- Seats a depth camera behind a window in a robot's round steel skirt, tilted up to see table edges.
- Datum: the robot's upright axis and the floor; mm.
- Skirt: inside radius 244, with a window 86 × 28 centred 160 up. M3 screws from outside at 178 up, 9.4° either side of the middle, and at 138.5 up in the middle.
- Camera: 90 × 25 with round ends, 25 deep, 72 g. The middle of its front is 236 from the axis and 156.5 up, and it looks 22° upward.
- It is fixed from behind by two M3 screws at ±22.5. Its plug enters from behind, 35 to one side.
- Room: no nearer the axis than 190, 124 wide, from 132 to 190 up. Two sensor brackets narrow it to 114 from 178 to 180 up.
- 150 a year.

One side has to follow a cylinder and the other a plane tilted by 22°. A folded bracket would need odd angles and shims. A printed block gets both surfaces for nothing, and at 150 a year no mould would pay.

The block is 104 × 51 mm, with its front curved to 0.1 mm less than the skirt's radius. The camera drops from the front into a pocket with 0.3 mm of play all round and a chamfered mouth. A 4.5 mm floor takes its two screws and has a slot for the plug.

The back is cut parallel to the camera. That keeps the block out of the space behind, and gives it a flat face to print on, with the pocket upright and no supports. ABS accepts melted-in brass inserts, so the three holes for the skirt's screws are 4 mm wide. The holder can then be taken off the skirt many times without wearing a plastic thread.

CAD program (build123d, mm):

```python
"""Camera holder. Seats the camera tilted up. Its origin is on its back, behind the camera's middle; z is the camera's axis."""

import math
from build123d import *

UP = (Align.CENTER, Align.CENTER, Align.MIN)
DOWN = (Align.CENTER, Align.CENTER, Align.MAX)
SIDES = (1, -1)  # right, left
CLEAR = {3: 3.4, 4: 4.5, 5: 5.5, 6: 6.6}  # clearance holes, ISO 273


def bearing(radius, angle):
    return radius * math.sin(math.radians(angle)), -radius * math.cos(math.radians(angle))


FRONT_NOTCH = (124, 190)
TOP_RING_Z = 258
SKIRT_R = 244
RING_GAP = 0.8
BAND_TOP = TOP_RING_Z - RING_GAP
BLOCK_R = SKIRT_R - 0.1  # of the block's front
CAMERA_SCREWS = [(-9.4, 178), (9.4, 178), (0, 138.5)]  # bearing, height
CAMERA_SIZE = (90, 25)
CAMERA_DEPTH = 25
CAMERA_HOLES = [(s * 22.5, 0) for s in SIDES]
CAMERA_PORT = 35
CAMERA_FRONT, CAMERA_Z, CAMERA_TILT = 236, 156.5, 22  # it sees from 7 degrees down to 51 up: a table's edge until 0.5 m, a seat until 0.25, the floor from 1.3
HOLDER_SIZE, HOLDER_Z, HOLDER_FLOOR = (104, 51), 158.5, 4.5


def wall(radius, angle, z):
    """A place on a round wall, its z pointing outward and its y up."""
    return Plane((*bearing(radius, angle), z), x_dir=(*bearing(1, angle + 90), 0), z_dir=(*bearing(1, angle), 0)).location


def wall_block(size, z, back, screws):
    """A block behind the skirt's front, shaped to its inside, with holes for M3 inserts; in the robot's coordinates, z up from the floor and the front toward -y."""
    with BuildPart() as block:
        with BuildSketch(wall(back, 0, z)):
            RectangleRounded(*size, 5)
        extrude(amount=SKIRT_R - back + 1)
        Cylinder(BLOCK_R, BAND_TOP, align=UP, mode=Mode.INTERSECT)
        with Locations(*[wall(SKIRT_R + 1, a, height) for a, height in screws]):
            Cylinder(2, 7.5, align=DOWN, mode=Mode.SUBTRACT)
    return block.part


CAMERA = wall(CAMERA_FRONT, 0, CAMERA_Z) * Rot(-CAMERA_TILT, 0, 0) * Pos(0, 0, -CAMERA_DEPTH)
HOLDER = CAMERA * Pos(0, 0, -HOLDER_FLOOR)

with BuildPart() as holder:
    add(HOLDER.inverse() * wall_block(HOLDER_SIZE, HOLDER_Z, FRONT_NOTCH[1], CAMERA_SCREWS))
    split(bisect_by=Plane.XY)
    with BuildSketch(Plane.XY.offset(HOLDER_FLOOR)):
        SlotOverall(CAMERA_SIZE[0] + 0.6, CAMERA_SIZE[1] + 0.6)
    extrude(amount=50, mode=Mode.SUBTRACT)
    front = holder.faces().filter_by(lambda face: len(face.inner_wires()) > 1)[0]
    chamfer(front.inner_wires().sort_by(SortBy.LENGTH)[-1].edges(), 0.8)  # leads the camera in
    with Locations(*CAMERA_HOLES):
        Hole(CLEAR[3] / 2)
    with BuildSketch():  # the camera's plug
        with Locations((CAMERA_PORT, 0)):
            SlotOverall(15, 9, rotation=90)
    extrude(amount=HOLDER_FLOOR, mode=Mode.SUBTRACT)

result = holder.part
```
